Two air components ride on top of the robot's elbow and need something to sit on. The elbow offers a flat pad, 43 x 20 mm, with two M4 threads 27 mm apart along its length. Take the first thread as origin, x toward the second, y to the side.

- Valve: 22 x 54 mm footprint, 160 g, M4 threads from below at (13, 26) and (13, 58).
- Vacuum ejector: 18 x 52 mm, 80 g, M4 threads from below at (41, 24) and (41, 56).

Beside the pad the elbow's round top falls away, at least 10 mm below the pad's level where those screws come. The parts' common centre of mass, coil and silencer included, lies at y = 54, and the arm's moves shake them at up to about 3 g. A fitter should be able to take both off together. We need 300 a year.

Both components screw on from below and sit beside the pad, level with it. A flat plate reaches them without a bend, because the elbow drops away and leaves room for the screw heads underneath.

It is laser-cut from 3 mm 6061, 60 x 78 mm with 4 mm corners, then tumbled and anodised. The six holes are all 4.5 mm, for M4.

At 3 g the two parts pull with 0.24 x 30 = 7 N, about 44 mm past the pad's edge. On a section 60 mm wide and 3 thick that makes 3.4 MPa, so strength isn't an issue.

Two screws into the elbow free the plate with valve and ejector still on it.

The part in build123d (millimetres):

```python
"""Valve bracket. Its underside is z = 0, and the elbow's first thread, the brief's origin, lies at x = 22, y = 0."""

import math
from typing import NamedTuple
from build123d import *

ELBOW_OFFSET = 135
TIGHT = 0.03
COARSE = {3: 0.5, 4: 0.7, 5: 0.8, 6: 1, 8: 1.25, 10: 1.5, 12: 1.75}
CLEARANCE = {3: 3.4, 4: 4.5, 5: 5.5, 6: 6.6, 8: 9, 10: 10.5, 12: 13.5}
DRILL_POINT = math.tan(math.radians(20)) / 2  # of a 140 degree drill, times its diameter


class Servo(NamedTuple):
    frame: float
    length: float
    flange: float
    pilot: float
    bolt_circle: float
    screw: int
    screws: int
    shaft: float
    shaft_length: float
    key: tuple  # width, from, to
    end_screw: int
    plug: tuple  # width, length, height
    grams: int


class Wave(NamedTuple):
    """A strain-wave unit on a crossed-roller bearing. Heights run from its back to its output face."""
    gear: float
    outer: float
    body: float
    length: float
    flange: tuple
    case: tuple  # bolt circle, count, thread
    output: float
    out: tuple
    back: tuple  # for the motor flange, or on the input hub
    grams: int
    servo: Servo = None  # its shaft goes into the wave generator; without one, the input is a hub
    adapter: float = 0  # thickness of the motor flange
    hub: float = 0
    hollow: float = 0
    flat: bool = False  # the short kind, which is open at its back


SERVO_400 = Servo(60, 120, 7, 50, 70, 5, 4, 14, 30, (5, 14, 28), 5, (16, 12, 10), 1650)
WAVE_25 = Wave(63, 107, 86, 52, (14, 26), (96, 10, 5), 63, (47, 8, 6), (78, 4, 4), 1500, SERVO_400, 12)
WAVE_25_HOLLOW = Wave(63, 107, 86, 52, (14, 26), (96, 10, 5), 63, (47, 8, 5), (35, 4, 3), 1600, hub=42, hollow=18)
DOWEL_LENGTH = {4: 10, 6: 12}
BARREL_R = 60
BARREL_FACE = -73
BARREL_END = 68
CASE_BACK = -62
NOSE_FACE = 100
DRIVE_PLATE_SCREWS = ((42.5, 78), (42.5, 138))
DRIVE_PLATE_DOWEL = (43, 122)
VALVE_PAD_TOP = 187
VALVE_PAD_SCREWS = (22, 49)
BRACKET = (15, 75, -10, 68, 3)
VALVE_AT = (35, 42)
EJECTOR_AT = (63, 40)


def facing(normal, at=0.0, u=0.0, v=0.0):
    """The plane that looks along "+x", "-y" and so on, at that place on the axis. u and v move its origin along the other two axes, in their order."""
    k, sign = "xyz".index(normal[1]), 1 if normal[0] == "+" else -1
    origin, way = [u, v], [0, 0]
    origin.insert(k, at), way.insert(k, sign)
    return Plane(tuple(origin), (0, 1, 0) if k == 0 else (1, 0, 0), tuple(way))


def circle_of(pitch_circle, count, first=None):
    """Evenly spaced; the first lies half a pitch from the u axis unless an angle is given."""
    return [polar(pitch_circle / 2, (180 / count if first is None else first) + 360 * k / count) for k in range(count)]


def polar(radius, angle):
    return radius * math.cos(math.radians(angle)), radius * math.sin(math.radians(angle))


def both_sides(spots):
    return [(side * u, v) for u, v in spots for side in (1, -1)]


def box_of(u0, u1, v0, v1, radius=0):
    return [(u0, v0, radius), (u1, v0, radius), (u1, v1, radius), (u0, v1, radius)]


def path_of(corners):
    """Lines (start, end, None) and arcs (start, end, centre) round the corners (u, v) or (u, v, radius). A negative radius is a chamfer."""
    turns = []
    for before, here, after in zip(corners[-1:] + corners[:-1], corners, corners[1:] + corners[:1]):
        p, radius = Vector(*here[:2]), here[2] if len(here) > 2 else 0
        if radius:
            a, b = (Vector(*before[:2]) - p).normalized(), (Vector(*after[:2]) - p).normalized()
            half = math.acos(a.dot(b)) / 2
            reach = radius / math.tan(half) if radius > 0 else -radius
            turns.append((p + a * reach, p + b * reach, p + (a + b).normalized() * (radius / math.sin(half)) if radius > 0 else None))
        else:
            turns.append((p, p, None))
    path = []
    for turn, following in zip(turns, turns[1:] + turns[:1]):
        path += [piece for piece in (turn, (turn[1], following[0], None)) if (piece[1] - piece[0]).length > 1e-6]
    return path


def sketch_of(corners, on=Plane.XY):
    edges = [Edge.make_line(a, b) if c is None else Edge.make_three_point_arc(a, c + ((a + b) / 2 - c).normalized() * (a - c).length, b) for a, b, c in path_of(corners)]
    with BuildSketch(on) as sketch:
        add(Face(Wire(edges)))
    return sketch.sketch


def prism(corners, on, height, mode=Mode.ADD, taper=0):
    extrude(sketch_of(corners, on), height, dir=on.z_dir, taper=taper, mode=mode)


def pillars(spots, on, d, height, mode=Mode.ADD):
    with Locations(*(on.location * Pos(u, v) for u, v in spots)):
        Cylinder(d / 2, height, align=(Align.CENTER, Align.CENTER, Align.MIN), mode=mode)


class Holes(NamedTuple):
    """A pattern of holes that go into the plane. depth is that of the full diameter, the thread or the reamed part."""
    on: Plane
    spots: list
    d: float
    depth: float
    kind: str = "plain"  # or "tap", "ream"
    head: tuple = ()  # a counterbore's diameter and depth
    sink: float = 0  # a countersink's diameter
    sunk: float = 0  # how far the plane lies under the metal round it
    flat: bool = False  # reamed right down to a flat floor

    @property
    def pilot(self):
        return round({"plain": self.d, "tap": self.d - COARSE.get(self.d, 0), "ream": round(self.d) - 0.2}[self.kind], 2)

    @property
    def drilled(self):
        return self.depth + {"plain": 0, "tap": 2 * COARSE.get(self.d, 0), "ream": 1}[self.kind]

    @property
    def tip(self):
        return self.depth if self.flat else self.drilled + self.pilot * DRILL_POINT

    def threads(self):
        return [{"male": False, "d": self.d, "pitch": COARSE[self.d], "from": list(self.on.from_local_coords((u, v, 0))), "to": list(self.on.from_local_coords((u, v, -self.depth)))} for u, v in self.spots]

    def places(self, lift=0.0):
        """Where the screws' heads bear, lift above the plane or the counterbore's floor."""
        return [self.on.location * Pos(u, v, lift - (self.head[1] if self.head else 0)) for u, v in self.spots]


def bolt_circle(on, pattern, depth, kind="plain", first=None, **words):
    """Tapped or clearance holes for a pattern (bolt circle, count, thread)."""
    pitch_circle, count, thread = pattern
    return Holes(on, circle_of(pitch_circle, count, first), thread if kind == "tap" else CLEARANCE[thread], depth, kind, **words)


VALVE_HOLES = Holes(facing("-z"), [(0, -16), (0, 16)], 4, 8, "tap")
CAP_SCREW_INSET = 7


def cap_screws(radius):
    return 2 * (radius - CAP_SCREW_INSET), 4, 4


J3_AXIS, J4_AXIS = facing("+y"), facing("+x", 0, 0, ELBOW_OFFSET)
J3_FACE, J3_CAP_FACE, J4_FACE, CASE_FACE = facing("-y", BARREL_FACE), J3_AXIS.offset(BARREL_END), J4_AXIS.offset(NOSE_FACE), facing("-x", CASE_BACK)
VALVE_FACE = facing("+z", VALVE_PAD_TOP)
ELBOW_HOLES = dict(j3=bolt_circle(J3_FACE, WAVE_25.case, 10, "tap"), j4=bolt_circle(J4_FACE, WAVE_25_HOLLOW.case, 10, "tap"), cap=bolt_circle(J3_CAP_FACE, cap_screws(BARREL_R), 10, "tap", first=0),
                   drive_plate=Holes(CASE_FACE, [(u, -v) for u, v in both_sides(DRIVE_PLATE_SCREWS)], 4, 8, "tap"), valve=Holes(VALVE_FACE, [(x, 0) for x in VALVE_PAD_SCREWS], 4, 7, "tap"),
                   dowels=Holes(CASE_FACE, [(u, -v) for u, v in both_sides([DRIVE_PLATE_DOWEL])], 4 - TIGHT, DOWEL_LENGTH[4] / 2 + 0.5, "ream"))
BRACKET_OUTLINE = box_of(*BRACKET[:4], 4)
BRACKET_HOLES = [*ELBOW_HOLES["valve"].spots, *((x, y + v) for x, y in (VALVE_AT, EJECTOR_AT) for _, v in VALVE_HOLES.spots)]

with BuildPart() as bracket:
    prism(BRACKET_OUTLINE, Plane.XY, BRACKET[4])
    pillars(BRACKET_HOLES, Plane.XY, CLEARANCE[4], BRACKET[4], Mode.SUBTRACT)

result = bracket.part
```
